The underside of a machine's canopy carries the lighting, and a camera looks down through it. From the middle of the front wall's face, the canopy's skin leaves room 548.5 mm to each side and 443.5 mm forward, with 98.5 mm corner radii. The 1.5 mm wall ends beneath the rear edge. The lens, 32 mm across, is centred 180 mm forward, 12 mm above the underside, and sees up to 19 degrees off its axis. Two 300 mm square light panels of 0.95 kg lie on top, centred 230 mm to each side and 220 mm forward, each with M5 fixings on a 200 x 318 mm rectangle. A 3 mm diffuser of 1.6 kg hangs below on ten M4 screws: 100 mm to each side at 15 and 425 mm forward, and 460 mm to each side at 15, 220 and 425 mm. 200 a year.

The load is only about 35 N, so a flat 1.5 mm DC01 sheet is enough once it is welded to wall, sides and front skin. It is laser-cut, which places all the openings in one clamping, and powder coated with the housing.

The outline fills the skin, and the rear edge runs 1.5 mm past the wall's face so that it rests on the wall's top.

Each light shines through a 270 mm square window with 10 mm corners. That leaves a 15 mm ledge under the panel on every side. Eight 5 mm holes take pressed-in studs, so the panels are fitted from above with nuts alone. Ten 5.4 mm holes take pressed-in M4 nuts for the diffuser, since 1.5 mm of sheet holds too little thread.

The camera's hole is 76 mm. Its view is about 42 mm wide at the diffuser's underside, so some 17 mm stays free all round for setting the camera.

The model, in CadQuery:

```python
"""Soffit."""

import cadquery as cq

SHEET = 1.5
CLINCH = {4: (5.4, 7.9), 5: (6.4, 8.7)}  # self-clinching nuts: hole, body
STUD_HOLE = 5
HALF = 550
CORNER = 100
CANOPY_Y = -445
CAMERA_Y, CAMERA_HOLE = -180, 76
DIFFUSER_SCREWS = [(s * x, y) for s in (-1, 1) for x, rows in ((100, (-425, -15)), (460, (-425, -220, -15))) for y in rows]
LIGHTS = [(-230, -220), (230, -220)]
LIGHT_WINDOW = 270
LIGHT_STUDS = (200, 318)

x, y, r = HALF - SHEET, CANOPY_Y + SHEET, CORNER - SHEET

windows = (
    cq.Workplane("XY")
    .pushPoints(LIGHTS)
    .rect(LIGHT_WINDOW, LIGHT_WINDOW)
    .extrude(SHEET)
    .edges("|Z")
    .fillet(10)
)

soffit = (
    cq.Workplane("XY", origin=(0, y, 0))
    .box(2 * x, SHEET - y, SHEET, centered=(True, False, False))
    .edges("|Z")
    .edges("<Y")
    .fillet(r)
    .cut(windows)
    .faces(">Z")
    .workplane(origin=(0, 0, 0))
    .pushPoints([(0, CAMERA_Y)])
    .hole(CAMERA_HOLE)
    .pushPoints(LIGHTS)
    .rect(*LIGHT_STUDS, forConstruction=True)
    .vertices()
    .hole(STUD_HOLE)
    .pushPoints(DIFFUSER_SCREWS)
    .hole(CLINCH[4][0])
)

result = soffit
```
